Inside a pipette's barrel, a spring pushes a sliding stop sleeve upward. Something has to close the barrel over the sleeve's flange, set its upper position and guide its tube.

With heights from the barrel's top face:
- the barrel is 14.6 mm outside, threaded M13 × 0.5 for 6 mm, and 12.5 mm in bore below;
- the sleeve's tube is 11.08 mm across, and its 12.3 mm flange must stop 5 mm below the face;
- the tube slides 3 mm at each blow-out;
- the spring pushes with 12 N at rest, and pulling the knob out raises the load to 23 N;
- above the face there is room 16 mm across and 2.5 mm high, since the knob comes down to there.

It is fitted by hand and goes through steam at 121 °C. We need 20,000 a year.

The position of the stop depends on the distance between two faces of this part, one that seats on the barrel and one that meets the sleeve. Turning both faces, the thread and the bore in one chucking keeps them square to each other. I use anodised 6061-T6.

A 14.6 mm flange, 1.5 mm thick, seats on the barrel and leaves 1 mm under the knob. The threaded skirt reaches 5 mm down, and its end is the stop. A thread relief 1.1 mm long under the flange lets the flange seat fully.

The bore is 11.2 mm, so the tube has 0.06 mm each side over 6.5 mm of guide. This leaves only 0.55 mm of wall at the 12.3 mm relief. The 23 N pass into the barrel through the thread below it, so assembly torque, not service load, is what the fitter has to limit.

The part in FreeCAD (millimetres):

```python
"""Stop retainer. From the underside of its flange, whose rim is to be knurled; the knurl isn't drawn."""

import FreeCAD as App
import Part
from FreeCAD import Vector

BARREL_D = 14.6
RETAINER_D = 13
RETAINER_L = 5
RETAINER_T = 1.5
RETAINER_RELIEF = 1.1
STOP_D = 11.2
RETAINER_ROOT = 12.3


def groove(z, width, root):
    """The ring that a groove from z up takes away."""
    base = Vector(0, 0, z)
    return Part.makeCylinder(10, width, base).cut(Part.makeCylinder(root / 2, width, base))


flange = Part.makeCylinder(BARREL_D / 2, RETAINER_T)
body = Part.makeCylinder(RETAINER_D / 2, RETAINER_L, Vector(0, 0, -RETAINER_L))
end = [e for e in body.Edges if abs(e.CenterOfMass.z + RETAINER_L) < 0.01]
body = body.makeChamfer(0.3, end)
body = body.cut(groove(-RETAINER_RELIEF, RETAINER_RELIEF, RETAINER_ROOT))

retainer = flange.fuse(body)
retainer = retainer.cut(Part.makeCylinder(STOP_D / 2, 20, Vector(0, 0, -10)))

result = retainer.removeSplitter()
Part.show(result)
```
